- The fixed end stop for the base joint of a welding robot.
- Datum: the joint's axis, on the base's flat top rim. The rim has M8 threads every 15° at radius 121 mm.
- A steel pin comes round at radius 126 mm. Its 26 mm sleeve spans 24 to 50 mm above the rim, and the pin's end stands 2 mm lower. The turning body's underside is at 50 mm.
- A reducer 222 mm across turns inside, starting 4 mm above the rim.
- The joint must swing 170° each way before contact.
- Force on the pin: 9.5 kN at peak torque, and about 22 kN in a crash, when the pin bends. This part must survive to take a new pin.
- 3,000 a year.

The block is a curved foot with a post, milled from 42CrMo4 bar and blackened.

The swing sets the post's width. At 16 mm, half the post plus half the sleeve is 21 mm, which is 9.6° at radius 126, so contact comes at 170.4°. The post is 38 mm high: it overlaps the sleeve by 14 mm and stays 12 mm under the turning body.

The force acts about 19 mm above the 12 mm foot. On a section 16 mm thick along the force and 24 mm across it, with 3 mm corners, 22 kN gives about 430 MPa, which quenched and tempered steel carries. Mild steel would yield.

The foot is an arc 25 mm wide, with four holes at 15° and 30° either side of the post, so it fits the rim at any thread. Its inner edge clears the reducer by 1.5 mm. Friction under four M8 holds peak torque; in a crash the block may shift within its hole clearance.

CAD program (CadQuery, mm):

```python
"""Stop block."""

import math
import cadquery as cq


def polar(radius, angle):
    return radius * math.cos(math.radians(angle)), radius * math.sin(math.radians(angle))


CLEAR = {3: 3.4, 4: 4.5, 5: 5.5, 6: 6.6, 8: 9, 10: 11, 12: 13.5}
RIM_R = 121
STOP_PITCH = 15
STOP_FOOT_H, STOP_BLOCK_H, STOP_BLOCK_W, STOP_BLOCK_R = 12, 38, 25, 125
STOP_BLOCK_HOLES = [polar(RIM_R, k * STOP_PITCH) for k in (-2, -1, 1, 2)]


def stop_foot():
    inner, outer = STOP_BLOCK_R - STOP_BLOCK_W / 2, STOP_BLOCK_R + STOP_BLOCK_W / 2
    end = 2 * STOP_PITCH
    return (
        cq.Workplane("XY")
        .moveTo(*polar(inner, -end))
        .threePointArc((inner, 0), polar(inner, end))
        .tangentArcPoint(polar(outer, end), relative=False)
        .threePointArc((outer, 0), polar(outer, -end))
        .tangentArcPoint(polar(inner, -end), relative=False)
        .close()
        .extrude(STOP_FOOT_H)
    )


post = (
    cq.Workplane("XY")
    .center(STOP_BLOCK_R, 0)
    .rect(STOP_BLOCK_W - 1, 16)
    .extrude(STOP_BLOCK_H)
    .edges("|Z")
    .fillet(3)
)

block = (
    stop_foot()
    .union(post)
    .copyWorkplane(cq.Workplane("XY", origin=(0, 0, STOP_FOOT_H)))
    .pushPoints(STOP_BLOCK_HOLES)
    .hole(CLEAR[8], STOP_FOOT_H)
)

result = block
```
